In a servo motor, the front bearing must stay in its bracket when the shaft is pushed rearward. Datum: the bearing's rear face, z rearward.

- Bearing: 62 mm outside. Its outer ring is 51.8 mm inside, and only that ring may be touched.
- The ring stands 0.15 mm proud of the bracket's hub.
- The bracket has three M3 threads, 8 mm deep, on a 71 mm circle.
- Thrust: 98 N rearward, plus knocks in transit.
- A shaft collar of 38 mm turns inside.
- Room: winding insulators form a ring of 81.8 mm inside diameter, and the turning rotor begins at z = 5. Screw heads count.
- 20,000 a year, in a closed, dry housing.

A flat ring does this job. It is pierced and blanked from 2 mm S355, then tumbled and zinc plated.

The 54 mm bore covers 4 mm of the outer ring's face and stays clear of the seal and the inner ring. Because the bearing stands 0.15 mm proud, the screws press the plate on the bearing and not on the hub.

The outside is 80 mm, which leaves 0.9 mm to the insulators and 2.8 mm of steel beyond each screw hole. The holes are 3.4 mm for M3. With low button heads of 1.65 mm, plate and screws take 3.65 mm of the 5 mm before the rotor. Three screws share at most 98 N, about 33 N each, so knocks in transit matter more than the running load.

The part in build123d (millimetres):

```python
"""Bearing retainer."""

from math import cos, radians, sin
from build123d import *

COVER_SCREW_HOLE = 3.4
RETAINER_D, RETAINER_BORE, RETAINER_T, RETAINER_PCD = 80, 54, 2, 71


def turn(point, angle):
    """A point (with its corner radius, if it has one) turned about the origin."""
    a = radians(angle)
    return (point[0] * cos(a) - point[1] * sin(a), point[0] * sin(a) + point[1] * cos(a), *point[2:])


def around(points, count):
    """The points repeated at even angles about the origin."""
    return [turn(p, k * 360 / count) for k in range(count) for p in points]


RETAINER_SCREWS = around([(0, RETAINER_PCD / 2)], 3)

with BuildPart() as retainer:
    with BuildSketch():
        Circle(RETAINER_D / 2)
        Circle(RETAINER_BORE / 2, mode=Mode.SUBTRACT)
        with Locations(*RETAINER_SCREWS):
            Circle(COVER_SCREW_HOLE / 2, mode=Mode.SUBTRACT)
    extrude(amount=RETAINER_T)

result = retainer.part
```
